Worn behind the waist, this box houses an exoskeleton's drive board and takes its tether. Datum is the middle of its back face: x across, y up, z away from the wearer.

- **Belt:** four M4 screws at x ±55, y ±22.
- **Board:** 170 × 110 mm, centred at (30, 12), on six M3 screws at x −80, −15 and 80, y ±50 from its own centre.
- **Sockets with a flat, in the bottom wall at y = −80, z = 38:** M25 at x ±112; M20 at x 66, 30 and −6.
- **Tether:** three 17 mm cables and three thin leads (4 mm at x 76, 5 mm at x 20 and 40) hang from the M20 plugs. Grip them between y −152 and −172, against a screwed clamp bar.
- **Stop button:** 22 mm hole in the top at x −112, z 44, struck by a palm.
- **Lid:** closes the outer side.

A trodden tether pulls with 200 N in any direction. Three a year.

The tug decides the structure. Pulled away from the back, it acts 140 mm below the lower belt screws: 200 × 140 = 28 N m. A 3 mm floor 300 mm wide would see 62 MPa, beyond PA12. Two keels, 5 mm thick and 24 mm high, run from the cable grip up through the box and bring that to 29 MPa. Cross ribs join them to the belt screws' bosses, so the socket wall stays out of the load path.

The grip is a block at the end of a 4 mm tray. Its seats are 0.5 mm under the cables' size. The thin leads get the same squeeze: in seats of their full size, only the cable beside each lead would press on it, and a tug on a lead could reach its plug. The clamp bar's halves of these seats are full size, 2 and 2.5 mm deep, so the box's halves are 0.5 mm shallower, 1.5 and 2 mm. Screwed together, they leave 3.5 and 4.5 mm for leads of 4 and 5 mm.

The box itself is 300 × 160 × 65 mm with 3 mm walls. The board stands on posts that end 28 mm from the back face, 4 mm clear of the keels. Under the stop button the wall is 6 mm thick, with a gusset beside it for the blow. Flats in the socket holes stop the sockets from turning.

Printing makes all this in one piece, and three a year don't pay for a mould.

The part in FreeCAD (millimetres):

```python
"""Waist box. Keels and cross ribs lead a tug on the tether from the clamp to the belt's screws, past the wall that holds the sockets."""

import FreeCAD as App
import Part
from FreeCAD import Vector

BOX_WALL = 3
BOX_FLOOR = 3
BOX_CORNER = 4
BOX_POST = 6
LEG_SOCKET_D = 25
SOCKET_FLAT = 0.8
SOCKET_PLAY = 0.25
PACK_SIZE = (300, 160, 65)
PACK_SCREWS = [(x, y) for x in (-55, 55) for y in (-22, 22)]
PACK_PORTS = {"right": 112, "power": 66, "signal": 30, "safety": -6, "left": -112}  # along the bottom wall
PACK_PORT_Z, SOCKET_D = 38, 20
TETHER, TETHER_D = ("power", "signal", "safety"), 17
THIN_LEADS = {"earth": ("power", 10, 4), "pale": ("signal", -10, 5), "pink": ("signal", 10, 5)}  # plug, place beside its cable, diameter
TRAY_X, TRAY_T, SADDLE_Y = (-30, 90), 4, (-172, -152)  # a tray under the box grips the tether below its plugs
KEEL_T, KEEL_H, KEEL_KNEE = 5, 24, -48  # the tray's cheeks run on through the box as keels, which are this high from that level up
TETHER_GRIP = 0.5
TETHER_SCREWS = [(PACK_PORTS["safety"] - 18 + 36 * k, sum(SADDLE_Y) / 2) for k in range(4)]
STOP_AT = (-112, 44)
STOP_D = 22
STOP_WALL, STOP_GUSSET = 6, (-86, 40)  # the wall under it, and the gusset that takes the blow: its x and its length
DRIVE_BOARD_AT = (30, 12)
DRIVE_LIFT = KEEL_H + 4
DRIVE_BOARD_HOLES = [(x, y) for x in (-80, -15, 80) for y in (-50, 50)]


def moved(points, by):
    """The points, shifted."""
    return [(x + by[0], y + by[1]) for x, y in points]


def across(width):
    return -width / 2, width / 2


def slab(x, y, z, radius=0):
    """A block between two levels, with its upright edges rounded."""
    block = Part.makeBox(x[1] - x[0], y[1] - y[0], z[1] - z[0], Vector(x[0], y[0], z[0]))
    if radius:
        block = block.makeFillet(radius, [e for e in block.Edges if e.BoundBox.ZLength > 1])
    return block


def plate(points, x, thickness):
    """A plate across x, from the (y, z) corners of its outline."""
    outline = Part.makePolygon([Vector(x, y, z) for y, z in points + points[:1]])
    return Part.Face(outline).extrude(Vector(thickness, 0, 0))


def rounds(points, d, z):
    """Holes or bosses between two levels."""
    return [Part.makeCylinder(d / 2, z[1] - z[0], Vector(px, py, z[0])) for px, py in points]


def rounds_along_y(points, d, y):
    """Holes along y, at (x, z) points."""
    return [Part.makeCylinder(d / 2, y[1] - y[0], Vector(px, y[0], pz), Vector(0, 1, 0)) for px, pz in points]


def lid_screws(size):
    return [(x, y) for x in across(size[0] - 2 * BOX_POST) for y in across(size[1] - 2 * BOX_POST)]


def box_block(size, z, inset=0):
    return slab(across(size[0] - 2 * inset), across(size[1] - 2 * inset), z, BOX_CORNER - inset)


def open_box(size, board_holes, lift):
    """Walls, floor, corner posts and the board's bosses, with holes for M3 inserts."""
    shell = box_block(size, (0, size[2])).cut(box_block(size, (BOX_FLOOR, size[2]), BOX_WALL))
    posts = rounds(lid_screws(size), 9, (BOX_FLOOR, size[2]))
    bosses = rounds(board_holes, 8, (BOX_FLOOR, lift))
    shell = shell.multiFuse(posts + bosses).removeSplitter()
    return shell.cut(rounds(lid_screws(size), 4, (size[2] - 8, size[2])) + rounds(board_holes, 4, (lift - 6, lift)))


def keyed_round(d, length, play=0):
    """A panel socket's thread with its flat, or with play the hole for it."""
    thread = Part.makeCylinder(d / 2 + play, length, Vector(0, 0, 0), Vector(0, 1, 0))
    return thread.cut(slab((d / 2 - SOCKET_FLAT + play, d), (-1, length + 1), across(d)))


def tether_seats(level):
    """Round seats along y: a little smaller than the cables, and a little too shallow for the thin leads, so that all are gripped."""
    seats = rounds_along_y([(PACK_PORTS[name], level) for name in TETHER], TETHER_D - TETHER_GRIP, SADDLE_Y)
    for name, x, d in THIN_LEADS.values():
        seats += rounds_along_y([(PACK_PORTS[name] + x, level + TETHER_GRIP)], d, SADDLE_Y)  # raised by the whole grip, since the clamp bar's half is full size
    return seats


wall, top = across(PACK_SIZE[1])
(gusset_x, gusset_l), under, rim = STOP_GUSSET, top - STOP_WALL, PACK_SIZE[2] - BOX_WALL
keel = [(SADDLE_Y[1], 0), (top, 0), (top, KEEL_H), (KEEL_KNEE, KEEL_H), (wall + BOX_WALL, PACK_PORT_Z), (SADDLE_Y[1], PACK_PORT_Z)]
gusset = [(top - gusset_l, 0), (top, 0), (top, rim), (under, rim)]

box = open_box(PACK_SIZE, moved(DRIVE_BOARD_HOLES, DRIVE_BOARD_AT), DRIVE_LIFT)

ribs = []
for x in (TRAY_X[0], TRAY_X[1] - KEEL_T):
    cheek = plate(keel, x, KEEL_T)
    knee = Vector(x + KEEL_T / 2, KEEL_KNEE, KEEL_H)
    ribs.append(cheek.makeFillet(20, [e for e in cheek.Edges if e.CenterOfMass.distanceToPoint(knee) < 0.01]))
for x, y in PACK_SCREWS[:2]:  # cross ribs
    ribs.append(slab((x, TRAY_X[1]), (y - KEEL_T / 2, y + KEEL_T / 2), (BOX_FLOOR, KEEL_H)))
ribs += rounds(PACK_SCREWS, 12, (BOX_FLOOR, KEEL_H))
box = box.multiFuse(ribs).removeSplitter()

holes = rounds(PACK_SCREWS, 5, (0, 7))
for name, x in PACK_PORTS.items():
    port = keyed_round(SOCKET_D if name in TETHER else LEG_SOCKET_D, BOX_WALL, SOCKET_PLAY)
    holes.append(port.translated(Vector(x, wall, PACK_PORT_Z)))
box = box.cut(holes)

stop_wall = slab((BOX_POST + BOX_WALL - PACK_SIZE[0] / 2, gusset_x), (under, top), (0, rim))
box = box.multiFuse([stop_wall, plate(gusset, gusset_x, BOX_WALL)]).removeSplitter()
box = box.cut(rounds_along_y([STOP_AT], STOP_D + 0.4, (under, top)))

tray = slab(TRAY_X, (SADDLE_Y[1], wall), (0, TRAY_T))  # the tray
saddle = slab(TRAY_X, SADDLE_Y, (0, PACK_PORT_Z))
box = box.multiFuse([tray, saddle]).removeSplitter()
box = box.cut(rounds_along_y([(PACK_PORTS[name], PACK_PORT_Z / 2 - TRAY_T) for name in TETHER], 20, SADDLE_Y))
for seat in tether_seats(PACK_PORT_Z):
    box = box.cut(seat)
box = box.cut(rounds(TETHER_SCREWS, 5, (PACK_PORT_Z - 9, PACK_PORT_Z)))

result = box.removeSplitter()
Part.show(result)
```
